- Two identical rings, stacked, close the bore of a vertical furnace below the crystal, so that heat does not escape downward. Design the ring.
- Datum: the rim of the steel tray on which the lower ring stands. The rim's flat runs from 105 to 130 mm diameter.
- A quartz tube, 100 mm outside, passes up through both rings to 450 mm. Soft fibre pads 3 mm thick go between.
- Cooling vents behind the tube start at 351 mm and must stay uncovered.
- The furnace comes down over the rings. Its bore is 146 mm, with a 145 mm collar at the mouth. The rings turn inside it at up to 10 rpm, with a gap of 3 to 8 mm a side.
- For cleaning, the rings are lifted off by hand over the tube. The raised furnace's lowest edge is then at 853 mm.
- Up to 1,280 °C in air; no load but their own weight.
- 80 rings a year.

The rings need to insulate, stand 1,280 °C and keep their shape when handled. They are light mullite brick, slip cast and fired, which forms a plain thick ring without cutting it from a block.

- **Height:** 175 mm. Two make 350 mm, which ends 1 mm below the vents. Fired lengths vary by about 1%, or 3.5 mm on the pair, which could cover the vents by 2.5 mm. Each ring is therefore fired over length, and its plain bottom end is ground to height. Ground to 175 mm as drawn, the rings still miss the need when hot: mullite grows by about 0.000005 per kelvin, or 350 × 0.000005 × 1,260 = 2.2 mm on the pair at 1,280 °C, which could cover the vents by 1.2 mm. The height must come down to 174 mm, +0/−0.5 mm; the hot pair then ends at 350.2 mm at most, 0.8 mm below the vents. Over the tube there is 853 − 450 = 403 mm, so a ring lifts off with 228 mm to spare for hands; one piece of 350 mm would leave 53 mm.
- **Outside:** 135 mm, for a gap of 5.5 mm a side to the bore and 5 mm to the collar. That is narrow enough to hold the heat and wide enough for some run-out.
- **Bore:** 105 mm leaves 2.5 mm round the tube, so the 3 mm pads are slightly squeezed and centre the ring. The wall is then 15 mm.
- **Top edges:** chamfered 3 mm. The outer chamfer guides the collar over the ring as the furnace comes down.

The part in OpenSCAD (millimetres):

```openscad
// Support jacket. One of two rings, each short enough to lift off under the raised furnace.

$fn = 192;

JACKET_R = [52.5, 67.5];
JACKET_H = 175;
JACKET_LEAD_IN = 3;

// A tube about z, with both edges of its top face chamfered.
module tube(outer, inner, z0, z1, lead_in) {
    rotate_extrude()
        polygon([
            [inner, z0],
            [outer, z0],
            [outer, z1 - lead_in],
            [outer - lead_in, z1],
            [inner + lead_in, z1],
            [inner, z1 - lead_in]
        ]);
}

tube(JACKET_R[1], JACKET_R[0], 0, JACKET_H, JACKET_LEAD_IN);
```
